- Holds four vial trays in a row, where a robot finds every vial without searching.
- Datum: the row's middle, on the top of its supports.
- Trays: ANSI/SLAS footprint, 127.76 x 85.48 mm, about 0.7 kg each when full, side by side along their length at a pitch of 134 mm. They are lifted in and out by hand.
- Supports: four spacers, 14 mm in diameter, over M5 threads in the deck, 201 mm either side of the middle and 28 mm before and behind it.
- A reader's housing stands 305 mm to the right of the middle.
- Environment: spilt powder, wiped with solvent.
- Build rate: 40 a year.

One plate holds all four trays, so the pitch depends on one machine set-up and not on four loose parts. It is milled from 6061 plate and anodised, which stands wiping with solvent.

Each nest is 3 mm deep and 0.3 mm larger than its tray on every side: close enough for the robot, loose enough for a hand. At 134 mm pitch, ribs of 5.6 mm remain between the nests. With its rims the plate measures 544 x 100 mm and ends 33 mm short of the reader.

The four supports lie under the outer trays, so the screw heads have to disappear. The plate is 12 mm thick and leaves a 9 mm floor. The heads seat 3.5 mm above the underside, and their tops end 0.5 mm below the floor.

CAD program (build123d, mm):

```python
"""Plate carrier."""

from functools import cache
from typing import NamedTuple
from build123d import *

SLAS, NEST_PITCH, NESTS, CARRIER_T, NEST_DEEP = (127.76, 85.48), 134, 4, 12, 3  # ANSI/SLAS 1 plate footprint
DOWN = (0, 0, -1)


def aim(point, way, x_dir=None):
    """Frame at a point, with z along way."""
    return Plane(origin=point, z_dir=way, x_dir=x_dir).location


def grid(xs, ys, zs):
    return [(x, y, z) for x in xs for y in ys for z in zs]


def both(v, middle=0):
    return (middle - v, middle + v)


def row(count, pitch, middle=0):
    return [middle + (k - (count - 1) / 2) * pitch for k in range(count)]


def spot(frame, point):
    return tuple((frame * Pos(*point)).position)


def heading(frame, way):
    return tuple(round(v, 6) for v in Vector(spot(frame, way)) - frame.position)


CLEAR = {2: 2.4, 2.5: 2.9, 2.9: 3.4, 3: 3.4, 4: 4.5, 5: 5.5, 6: 6.6}
COUNTERBORE = {2: 4.4, 2.9: 6.5, 3: 6.5, 4: 8, 5: 10, 6: 11}
CAP = "ISO4762"
SUNK = "ISO10642"


class Screws(NamedTuple):
    """Like screws that point one way; seats are the points under their heads."""
    kind: str
    d: float
    length: float
    way: tuple
    seats: list

    def at(self, frame):
        return self._replace(way=heading(frame, self.way), seats=[spot(frame, p) for p in self.seats])

    def inside(self, frame):
        return self.at(frame.inverse())

    def flipped(self, axis=0):
        turn = lambda p: tuple(-v if k == axis else v for k, v in enumerate(p))
        return self._replace(way=turn(self.way), seats=[turn(p) for p in self.seats])

    def places(self, frames):
        return [frame * aim(p, tuple(-v for v in self.way)) for frame in frames for p in self.seats]


CARRIER_SCREWS = Screws(CAP, 5, 30, DOWN, grid(both(1.5 * NEST_PITCH), both(28), [3.5]))
ADD, CUT = Mode.ADD, Mode.SUBTRACT
STANDING = (Align.CENTER, Align.CENTER, Align.MIN)


def rounds(d, points, way, length, mode=ADD):
    """Cylinders that start at the points and run along way."""
    with Locations(*[aim(p, way) for p in points]):
        Cylinder(d / 2, length, align=STANDING, mode=mode)


def bore(d, points, way, depth):
    rounds(d, points, way, depth, CUT)


def level(z):
    return Plane.XY.offset(z)


def rect(x0, x1, y0, y1, r=0):
    return [(x0, y0, r), (x1, y0, r), (x1, y1, r), (x0, y1, r)]


def prism(plane, corners, depth, mode=ADD):
    """Extrudes a polygon; a corner's third number is its radius."""
    with BuildSketch(plane) as outline:
        Polygon(*[c[:2] for c in corners], align=None)
        for x, y, *radius in corners:
            if radius and radius[0]:
                fillet(outline.vertices().sort_by_distance((x, y, 0))[0], radius[0])
    extrude(outline.sketch, amount=depth, dir=plane.z_dir, mode=mode)


def clearance(screws, sink=0, reach=None):
    """Clearance holes for a set of screws, counterbored by sink, or countersunk."""
    bore(CLEAR[screws.d], screws.seats, screws.way, reach or screws.length)
    if sink:
        bore(COUNTERBORE[screws.d], screws.seats, tuple(-v for v in screws.way), sink)
    if screws.kind == SUNK:
        with Locations(*[aim(p, screws.way) for p in screws.seats]):
            Cone(1.12 * screws.d, screws.d / 2, 0.62 * screws.d, align=STANDING, mode=CUT)


def carrier(count, pitch, plate, screws):
    """A row of nests for plates of this length and width."""
    length, width = plate[0] / 2 + 0.3, plate[1] / 2 + 0.3
    with BuildPart() as nests:
        prism(level(0), rect(*both(count * pitch / 2 + 4), *both(round(width) + 7), 5), CARRIER_T)
        for x in row(count, pitch):
            prism(level(CARRIER_T - NEST_DEEP), rect(*both(length, x), *both(width), 3.3), NEST_DEEP, CUT)
        clearance(screws, sink=CARRIER_T)
    return nests.part


@cache
def make_plate_carrier():
    return carrier(NESTS, NEST_PITCH, SLAS, CARRIER_SCREWS)


result = make_plate_carrier()
```
